Guide rollers are mounted on the side plates of a lifting carriage. Each needs a part that locates its hub and carries the radial load into the plate, so that the fixing screw is not sheared.

- Plate: 20 mm thick, with a reamed 25 mm hole.
- Hub: its flat face, 64 mm across, seats on the plate's outer side. It has a recess 25 mm in diameter and 6 mm deep on the same axis, then an M12 thread.
- Screw: countersunk M12 x 50 (ISO 10642), put in from the plate's inner side and tightened to 45 kN.
- Load: 13.5 kN radial, 21 mm out from the plate. The clamped hub face takes the tilting.
- On the inner side, 14 mm are free before a fixed bracket that the carriage passes.
- Rollers are changed in service with hand tools.
- Four a truck, 800 a year.

A hollow spigot with a head does all of it. The spigot is 24.96 mm in diameter, so it slides into both the plate and the hub. It stands 5.5 mm out of the plate and stops 0.5 mm short of the recess's floor, so that the hub closes on the plate and not on the bush. With a 13.5 mm bore, 346 mm² are left to shear: 13.5 kN gives 39 MPa. The bearing pressure in the recess is about 120 MPa. C45 takes both without hardening.

The head, 31 mm across and 6 mm thick, spreads the screw's 45 kN over 264 mm² of plate, 170 MPa. It is countersunk at 90 degrees so that the screw lies flush, and only 6 mm of the free 14 are used. Everything is round, so the part is turned from bar and blackened.

The model, in CadQuery:

```python
"""Cheek bush."""

import cadquery as cq

CHEEK_T = 20
BUSH_HEAD = 6
# The half section (radius, height), revolved about z.
CHEEK_BUSH = [
    (13.44, -CHEEK_T - BUSH_HEAD),
    (15.5, -CHEEK_T - BUSH_HEAD),
    (15.5, -CHEEK_T),
    (12.48, -CHEEK_T),
    (12.48, 5.5),
    (6.75, 5.5),
    (6.75, 0.69 - CHEEK_T),
]  # countersunk for ISO 10642 M12


def make_cheek_bush():
    # its spigot takes a carriage roller's 13.5 kN; the screw's 45 kN keep the hub's face shut, which needs 31
    return (
        cq.Workplane("XZ")
        .polyline(CHEEK_BUSH)
        .close()
        .revolve(360, (0, 0, 0), (0, 1, 0))
        .faces(">Z")
        .edges(cq.selectors.RadiusNthSelector(1))
        .chamfer(0.5)
    )


result = make_cheek_bush()
```
